The side of our oven's cabinet is steel sheet only 1 mm thick, and the door's two hinges are screwed to it. Design the backing inside that sheet which receives the screws.

Heights count from the door's centre, distances to front and rear from the line of the screws.

- Four M5 screws come through the sheet on one upright line, at ±167.5 and ±206.5 mm. They reach 5.8 mm past its inner face.
- The hinges' two pins must line up, so the screws' places matter.
- Each hinge pulls with up to 47 N. The door is taken off and hung again in service.
- The door has no earth lead of its own: it is earthed through its hinges and these screws.
- Room: the sheet's front fold begins 8 mm ahead of the line, and 40 mm are free behind it. The roof's fold is at 220 mm, and there is as much room below. Insulation starts 6.5 mm inside the sheet.

The backing stays in the cabinet for good, indoors. 600 a year.

An M5 thread has a pitch of 0.8 mm, so the 1 mm sheet would hold little more than one turn. A bar 5 mm thick holds six, lets the screws through by 0.8 mm, and still clears the insulation by 1.5 mm.

I use one bar for both hinges, not a plate behind each. All four holes are then drilled and tapped in one piece, in a jig, and the spacing of the hinges doesn't depend on how two plates were placed. The bar also spreads the hinges' pull over most of the sheet's height.

It is laser-cut from mild steel S235, which welds readily to the cabinet's sheet and is painted with it. The four threads are plugged for the painting, since paint in them would bind the screws and could cut off the door's earth.

The bar is 434 mm long and ends 10.5 mm beyond the outer holes, 3 mm below the roof's fold. Its 25 mm width is not centred on the holes: 7.5 mm lie in front of them, which stays 0.5 mm off the front fold, and 17.5 mm behind. The corners are rounded to 2 mm.

CAD program (build123d, mm):

```python
"""Hinge bar."""

from collections import namedtuple
from build123d import *

PX = (1, 0, 0)
PY = (0, 1, 0)
PZ = (0, 0, 1)
SIDES = (-1, 1)
WIDTH = 444
HEIGHT = 641
HALF = WIDTH / 2
AXIS_Z = HEIGHT - HALF  # middle of chamber, door and latch
CORNER = 2
HINGE_Z = [AXIS_Z + s * 187 for s in SIDES]
LEAF_HOLE_Z = 19.5
HINGE_SCREW_Z = [z + s * LEAF_HOLE_Z for z in HINGE_Z for s in SIDES]
Backing = namedtuple("Backing", "width length middle holes thread pitch")
HINGE_BAR = Backing(25, WIDTH - 10, middle=-5, holes=[(0, z - AXIS_Z) for z in HINGE_SCREW_Z], thread=5, pitch=0.8)


def outline(points):
    """A polygon; a third number rounds that corner."""
    with BuildSketch() as sketch:
        Polygon(*[p[:2] for p in points], align=None)
        for x, y, radius in (p for p in points if len(p) == 3):
            fillet(sketch.vertices().sort_by_distance((x, y, 0))[0], radius)
    return sketch.sketch


def rounded(width, height, radius, at=(0, 0)):
    return outline([(at[0] + u * width / 2, at[1] + v * height / 2, radius) for u, v in ((-1, -1), (1, -1), (1, 1), (-1, 1))])


def prism(sketch, axis, span, mode=Mode.ADD):
    """Extrudes a sketch over a span of X (sketched in y, z), Y (in x, z) or Z (in x, y)."""
    plane, way = {"X": (Plane.YZ, PX), "Y": (Plane.XZ, PY), "Z": (Plane.XY, PZ)}[axis]
    extrude(Pos(Vector(way) * min(span)) * (plane * sketch), amount=abs(span[1] - span[0]), dir=way, mode=mode)


def rod(points, way, d, length, mode=Mode.ADD):
    with Locations(*[Plane(p, z_dir=way) for p in points]):
        Cylinder(d / 2, length, align=(Align.CENTER, Align.CENTER, Align.MIN), mode=mode)


def holes(points, way, d, depth):
    rod(points, way, d, depth, Mode.SUBTRACT)


plate = HINGE_BAR

with BuildPart() as part:
    prism(rounded(plate.width, plate.length, CORNER, (plate.middle, 0)), "Z", (0, plate.thread))
    holes(plate.holes, PZ, plate.thread, plate.thread)

result = part.part
```
